Between the two walls of a tracked vehicle's chassis, something must hold the hydraulic pump by its flange; ten are needed a year. Heights are from the ground and widths from the centreline: the walls' inner faces stand at 157 mm up to a height of 238, then slope in to 130 mm at 276, and hoses cross above 346. The pump weighs 27.5 kg and has a 101.6 mm pilot at height 216 with two M12 bolts 146 mm apart, level with it; its tail has a support of its own, but a belt pulls its shaft upward with about 2 kN, 55 mm behind the flange. Two 16 mm oil pipes pass on each side, 110 mm out at heights 140 and 180, and a rear guard is bolted on with M12 at 60 mm to each side, height 118.

This can be a flat plate, so it is laser-cut from 8 mm S355 and welded to both walls. Its outline follows them, from height 90 to 345, just under the hoses. That leaves the hoses only about 1 mm, and they sag and shake, so they would chafe on a bare steel edge. The top edge therefore gets a push-on trim of oil-resistant rubber for 8 mm plate, 50 mm long, under each hose, 96 mm out on each side, for the hose to lie on. The trim ends 9 mm short of the wall, clear of the weld.

The belt's pull bends it with 2,000 N x 55 mm = 110 N m. The weakest row beside the pump runs across its hole and the pipe windows, where about 122 mm of plate is left. If that row took the whole moment, it would see 110,000 / (122 x 8² / 6) = 85 MPa, far below the 355 MPa yield.

The pilot hole is 102 mm, so the flange is centred within 0.2 mm. Each pair of pipes has one window, 50 x 80 mm, with at least 8 mm round the pipes, so that they never rub. Two triangular openings above the pump take out about 0.4 kg and leave a 15 mm strip along the top edge.

The part in CadQuery (millimetres):

```python
"""Pump bulkhead."""

import math
import cadquery as cq

CLEAR = {3: 3.4, 4: 4.5, 5: 5.5, 6: 6.6, 8: 9, 10: 11, 12: 13.5}
EDGE_BREAK = 0.3  # large blanks that a hand meets go through the brush deburrer before they are folded; small pieces are tumbled
BEAM_IN = 165
PLATE_T, PLATE_R = 8, 10
UPPER_Y, JOGGLE_Z, JOGGLE_ANGLE = 138, 240, 35
JOGGLE_TOP = JOGGLE_Z + (BEAM_IN - UPPER_Y) / math.tan(math.radians(JOGGLE_ANGLE))
TAIL_TOP = 345  # a push-on rubber trim, 50 long, goes on this edge under each hose, 96 out on each side
BULKHEAD_BOTTOM = 90
PUMP_Z = 216
PUMP_PILOT = 101.6
PUMP_BOLT_SPAN = 146
PIPE_WINDOW = (92, 142, 124, 204)  # the pipes' way through the bulkhead
SKID_BOLTS = [(-60, 118), (60, 118)]
SIDES = (-1, 1)


def symmetric(half):
    """A whole outline from its half, mirrored in the first coordinate."""
    return [*half, *[(-y, z) for y, z in reversed(half)]]


def cross_outline(bottom, top):
    """What lies between the two side plates."""
    drop = PLATE_T * math.tan(math.radians(JOGGLE_ANGLE / 2))
    low, high = JOGGLE_Z - drop, JOGGLE_TOP - drop
    points = symmetric([(BEAM_IN - PLATE_T, bottom), (BEAM_IN - PLATE_T, low), (UPPER_Y - PLATE_T, high), (UPPER_Y - PLATE_T, top)])
    return (
        cq.Workplane("YZ").polyline(points).close().extrude(PLATE_T)
        .edges("|X").edges(cq.selectors.BoxSelector((-1, -200, low - 1), (PLATE_T + 1, 200, low + 1))).fillet(PLATE_R + 4)
        .edges("|X").filter(lambda e: abs(e.Center().z - high) < 0.01).fillet(PLATE_R)
    )


plate = cross_outline(BULKHEAD_BOTTOM, TAIL_TOP)

u0, u1, v0, v1 = PIPE_WINDOW
for side in SIDES:
    window = (
        cq.Workplane("YZ").center(side * (u0 + u1) / 2, (v0 + v1) / 2)
        .rect(u1 - u0, v1 - v0).extrude(PLATE_T)
        .edges("|X").fillet(12)
    )
    corner = (
        cq.Workplane("YZ")
        .polyline([(side * 15, 330), (side * 118, 330), (side * 118, 262)]).close().extrude(PLATE_T)
        .edges("|X").fillet(6)
    )
    plate = plate.cut(window).cut(corner)

# the outline and the openings are chamfered on both sides, but not the round holes
plate = plate.faces("<X or >X").edges().chamfer(EDGE_BREAK)

pilot = cq.Workplane("YZ").center(0, PUMP_Z).circle((PUMP_PILOT + 0.4) / 2).extrude(PLATE_T)
bolts = (
    cq.Workplane("YZ")
    .pushPoints([(side * PUMP_BOLT_SPAN / 2, PUMP_Z) for side in SIDES] + SKID_BOLTS)
    .circle(CLEAR[12] / 2).extrude(PLATE_T)
)

result = plate.cut(pilot).cut(bolts)
```
